A robot's hanging arm is a hollow painted shell in two halves, bonded round a metal block in its root. This is the half on the +y side. Datum: centre of the block's top end, x outward, z up, mm.

The block is 80 long, 35 wide along y and 15 thick, and runs down with its foot tilted 15 degrees outward. Holes 10 across pass through it along y, 22 and 68 from the top. A steel tab, 36 wide and 5 thick, lies on the block's top and comes in from the body's side. The head's underside passes about 15 above.

The opposite half meets this one at y = 0. The seam runs from x = -4 to 71 at z = -86, from -8 to 61 at z = -47, and ends at z = -157. Its lip is 2 high, 1.6 to 2.8 under the skin.

A hand may pull 65 N at the tip. The second arm is this one turned half round, so we need 2,000 a year.

The hand's pull has to get from a thin skin into the block. Two pegs inside the half enter the block's holes by 6 mm, with at least 0.14 mm all round for adhesive. At 65 N on the tip the lower pair of pegs takes 65 x 135 / 46 = 191 N, so each peg takes 95 N. On about 42 mm² that is 2.3 MPa in shear, low for ABS. Bending is what counts: the lower peg stands about 17.5 mm free between the skin and the block, and is held about 3 mm further in. So 95 x 20.5 = 1,950 N mm bends its root, a tube 10.3 across with a 5.9 bore and a section modulus of 96 mm³. That is 20 MPa, about half of ABS's yield of some 40 MPa: enough for a short pull, but not for a load left hanging on the arm.

A thin rib across each peg, 19 x 1.4 mm, stops against the block's side and sets the half's distance from it. The pegs are hollow, which limits sink marks in the painted skin over them.

The half is injection moulded in ABS with a 3 mm wall and opens along y. A rebate 2.3 mm deep takes the opposite lip with 0.3 mm of play; after bonding, the seam is filled and painted.

The root is cut to follow the head's underside with about 1 mm of air, and notched with 0.8 mm round the tab.

CAD program (build123d, mm):

```python
"""Arm rebate half. The origin is on the robot's middle axis at table height; the centre of the block's top end lies at x = 122.1, y = 0, z = 301.7."""

import functools
import math
from build123d import *

WALL = 3  # of all painted shells
DRAFT = 1
PIN_DRAFT = 0.6
PLAY, FRAME_PLAY = 0.3, 0.8  # between mouldings; between the arm and the steel tab or the head
JOIN_GAP = 0.14  # on each side of what is glued or welded into a hole
UP = (Align.CENTER, Align.CENTER, Align.MIN)
SEAM_LEAN = 1.5  # draft of the halves at their seam
LIP, LIP_H = (1.6, 2.8), 2  # the lip that locates two halves: from and to under the skin, and its height
FRONT, BACK = -1, 1
ARM = [(145, 143, 149, 3), (145, 130, 162, 17), (155, 119, 179, 32), (179, 119, 192, 40), (215, 119, 196, 42), (255, 115, 185, 39), (292, 107, 163, 33), (336, 95, 129, 21)]
NECK_Z = 295
NECK_T = 5
TAB_X = 78
TAB_RISE = 15
TAB_W = 36
SHOULDER_AT = 45
BLOCK, PEGS, PEG_D, PEG_IN, PEG_RIB = (80, 35, 15), (22, 68), 10, 6, (19, 1.4)
TAB = Pos(TAB_X, 0, NECK_Z - NECK_T / 2) * Rot(0, -TAB_RISE, 0)
SHOULDER = TAB * Pos(SHOULDER_AT, 0, -NECK_T / 2) * Rot(0, 90, 0)
FACE_Y, FACE_Z, FACE_TILT = -80, 430, 4
HEAD_PLANE = Plane((0, FACE_Y, FACE_Z), x_dir=(-1, 0, 0), z_dir=(0, math.cos(math.radians(FACE_TILT)), -math.sin(math.radians(FACE_TILT))))
HEAD = [(6, 159, 134, 134, 3.1), (45, 158, 132.5, 133.2, 3.1), (95, 156.5, 126, 132, 3), (135, 154, 118, 130, 2.9), (157, 143, 107, 118, 2.9), (165, 120, 88, 94, 3.1), (166, 98, 72, 72, 3.5)]


def slope(degrees):
    return math.tan(math.radians(degrees))


def between(rows, v):
    """The row at v (0 to 1) on the cubic spline that the given rows guide."""
    rows = [[2 * a - b for a, b in zip(rows[0], rows[1])], *rows, [2 * a - b for a, b in zip(rows[-1], rows[-2])]]
    s = v * (len(rows) - 3)
    k = min(max(int(s), 0), len(rows) - 4)
    t = s - k
    weights = ((1 - t) ** 3, 3 * t**3 - 6 * t * t + 4, -3 * t**3 + 3 * t * t + 3 * t + 1, t**3)
    return [sum(w * size for w, size in zip(weights, column)) / 6 for column in zip(*rows[k:k + 4])]


def oval(turn, full):
    """A point of the unit oval: fullness 2 is a circle, 3 a pillow."""
    c, s = math.cos(turn), math.sin(turn)
    r = (abs(c) ** full + abs(s) ** full) ** (-1 / full)
    return r * c, r * s


def steps(start, end, count):
    return [start + (end - start) * k / count for k in range(count + 1)]


def arm_point(side, u, v):
    """u runs from the outside of the arm to its inside, which is flatter; v from the tip to the root."""
    z, x0, x1, depth = between(ARM, v)
    c, s = oval(math.pi * u, 2.2 - 0.2 * math.cos(math.pi * u))
    return Vector((x0 + x1) / 2 + c * ((x1 - x0) / 2 - s * depth * slope(SEAM_LEAN)), side * s * depth, z + s * depth * slope(SEAM_LEAN) * (1 - v) ** 4)


def head_point(u, v):
    """u runs round the head, v from the rim to the back."""
    z, half, over, under, full = between(HEAD, v)
    c, s = oval(2 * math.pi * (u + 0.25), full)
    return Vector(half * c, (over + under) / 2 * s + (over - under) / 2, z)


def under_skin(point, u, v, depth):
    """The point that lies depth under the skin."""
    e = 1e-4
    return point(u, v) + (point(u, v + e) - point(u, v - e)).cross(point(u + e, v) - point(u - e, v)).normalized() * depth


def skin(point, us, vs, depth=0.0, closed=False):
    """A loft through the sections of a skin, or of the room depth under it; both ends are flat."""
    wires = []
    for v in vs:
        points = [under_skin(point, u, v, depth) for u in us]
        if v in (vs[0], vs[-1]):
            level = sum(p.Z for p in points) / len(points)
            points = [Vector(p.X, p.Y, level) for p in points]
        if closed:
            wires.append(Wire([Edge.make_spline(points[:-1], periodic=True, parameters=list(range(len(us))))]))
        else:
            wires.append(Wire([Edge.make_spline(points, parameters=list(range(len(us)))), Edge.make_line(points[-1], points[0])]))
    return Solid.make_loft(wires)


@functools.cache
def arm_skin(side, depth=0):
    return skin(functools.partial(arm_point, side), steps(-0.08, 1.08, 14), steps(0, 1, 21), side * depth)


@functools.cache
def head_seat():
    """The room that the head's underside, which is flat in the middle, takes out of the arm's root."""
    outline = [HEAD_PLANE.from_local_coords(under_skin(head_point, u, 0.37, -FRAME_PLAY - PLAY)) for u in steps(0, 1, 60)[:-1]]
    with BuildPart() as seat:
        with BuildSketch(Plane.XZ):
            with BuildLine():
                Spline([(p.X, p.Z) for p in outline], periodic=True)
            make_face()
        extrude(amount=150, both=True)
        split(bisect_by=Plane.XY.offset(NECK_Z - FRAME_PLAY), keep=Keep.TOP)
    return seat.part


def seam(point, runs, depths):
    """Strips on the seam of two halves, between two depths under the skin; each run is u, first v, last v."""
    strips = []
    for u, first, last in runs:
        a, b = ([under_skin(point, u, v, FRONT * depth) for v in steps(first, last, 24)] for depth in depths)
        a, b = (Edge.make_spline([(p.X, 0, p.Z) for p in line]) for line in (a, b))
        strips.append(Face(Wire([a, Edge.make_line(a @ 1, b @ 1), b, Edge.make_line(b @ 0, a @ 0)])))
    return strips


def lips(point, runs):
    return [Solid.extrude(strip, (0, LIP_H, 0)) for strip in seam(point, runs, LIP)]


def rebates(point, runs):
    longer = [(u, first - 0.004, last + 0.004) for u, first, last in runs]
    return [Pos(0, -1, 0) * Solid.extrude(strip, (0, 1 + LIP_H + PLAY, 0)) for strip in seam(point, longer, (LIP[0] - PLAY, WALL + 1))]


def tab_notch(play):
    """The notch for the steel tab, in the rim of the arm's root."""
    y, floor, top = TAB_W / 2 + play, -NECK_T / 2 - FRAME_PLAY, NECK_T / 2 + 9
    with BuildPart() as notch:
        with BuildSketch(Plane(TAB * Plane.YZ.location)):
            Polygon((y, floor), (y, top), (-y, top), (-y, floor), (0, floor - y * slope(DRAFT)), align=None)
        extrude(amount=SHOULDER_AT)
    return notch.part


side = BACK

point, runs = functools.partial(arm_point, FRONT), [(0, 0.06, 0.94), (1, 0.06, 0.85)]
tip = PEG_D / 2 - JOIN_GAP - PEG_IN * slope(DRAFT)
places = [SHOULDER * Pos(x, side * (BLOCK[1] / 2 - PEG_IN)) * Rot(-90 * side, 0, 0) for x in PEGS]
with BuildPart() as pegs:  # they stand in the shoulder block, which stops on their ribs
    with BuildSketch(*[Plane(place).offset(PEG_IN + JOIN_GAP) for place in places]):
        Rectangle(*PEG_RIB)
    extrude(amount=20, taper=-PIN_DRAFT)
    with Locations(places):
        Cone(tip, tip + 30 * slope(DRAFT), 30, align=UP)
        Cone(PEG_D / 2 - 1.8, PEG_D / 2 - 1.8 - 30 * slope(PIN_DRAFT), 30, align=UP, mode=Mode.SUBTRACT)
with BuildPart() as room:
    add(arm_skin(side, WALL))
    add(pegs.part, mode=Mode.SUBTRACT)
with BuildPart() as half:
    add(arm_skin(side))
    split(bisect_by=Plane.XZ, keep=Keep.TOP if side == FRONT else Keep.BOTTOM)
    add(room.part, mode=Mode.SUBTRACT)
    add([head_seat(), tab_notch(FRAME_PLAY)], mode=Mode.SUBTRACT)
    if side == FRONT:
        add(lips(point, runs))
    else:
        add(rebates(point, runs), mode=Mode.SUBTRACT)

result = half.part
```
